A rover's two suspension arms are balanced by a bar that rocks on a central pin, and this part is one half of that bar, welded to an aluminium centre block whose side face stands 25 mm from the pin's axis and measures 35 mm fore and aft by 40 mm high. From the same axis, the link to the suspension is bolted on fore and aft at 336.5 mm out and 21.8 mm up, by an M8 screw in a sleeve of 10.9 mm, and a rubber buffer meets the underside between 80 and 130 mm out at the end of the swing. The link pushes or pulls with up to 475 N, the rover is at its mass limit, and two are made a year.

The link's bolt lies 21.8 mm higher than the pin over 311.5 mm of length, so a straight tube rising 4° reaches it without a bend. Its inner end is sawn at the same 4° to sit flat on the block.

The worst section is the weld at the block: 475 N x 311.5 mm = 148 N m. A 35 x 35 x 2 mm tube with rounded corners has a modulus of 2,650 mm³, so the stress is 56 MPa, which 6061 still bears where welding has softened it. In steel the same tube would weigh nearly three times as much.

An 11 mm hole through both walls takes the sleeve, which keeps the screw from crushing the tube. There is a second such hole 50 mm further in, and the tube runs on to 400 mm from the pin. Sawing and drilling are all it needs before welding.

CAD program (CadQuery, mm):

```python
"""Bar wing.

The origin lies on the block's side face, 25 mm out from the pin's axis and level with it; x runs outward along the tube, which is drawn without its rise.
"""

import math
import cadquery as cq

TUBE_WALL = 1
TUBE_CORNER = 1.8
BAR, BAR_WALL, BAR_END, BAR_RISE = 35, 2, 400, 4  # differential bar; its wings rise outward
BAR_CENTRE = 50
LINK_HOLE = 11
LINK_Y = 336.5


def box_tube(w, h, wall, span):
    low, high = span
    start = cq.Workplane("XY", origin=(low, 0, 0))
    outer = (
        start.box(high - low, w, h, centered=(False, True, True))
        .edges("|X")
        .fillet(TUBE_CORNER + wall - TUBE_WALL)
    )
    inner = (
        start.box(high - low, w - 2 * wall, h - 2 * wall, centered=(False, True, True))
        .edges("|X")
        .fillet(TUBE_CORNER - TUBE_WALL)
    )
    return outer.cut(inner)


def slant_cut(body, x, angle):
    """A saw cut through the axis at x, leaning by angle toward +x at the top."""
    lean = BAR * math.tan(math.radians(angle))
    waste = (
        cq.Workplane("XZ")
        .polyline([(x - 2 * BAR, -BAR), (x - lean, -BAR), (x + lean, BAR), (x - 2 * BAR, BAR)])
        .close()
        .extrude(BAR, both=True)
    )
    return body.cut(waste)


WING_L = (BAR_END - BAR_CENTRE / 2) / math.cos(math.radians(BAR_RISE))
WING_HOLES = [(y - BAR_CENTRE / 2) / math.cos(math.radians(BAR_RISE)) for y in (LINK_Y, LINK_Y - 50)]

wing = box_tube(BAR, BAR, BAR_WALL, (-BAR, WING_L))
wing = slant_cut(wing, 0, BAR_RISE)
wing = wing.cut(
    cq.Workplane("XZ")
    .pushPoints([(x, 0) for x in WING_HOLES])
    .circle(LINK_HOLE / 2)
    .extrude(BAR, both=True)
)

result = wing
```
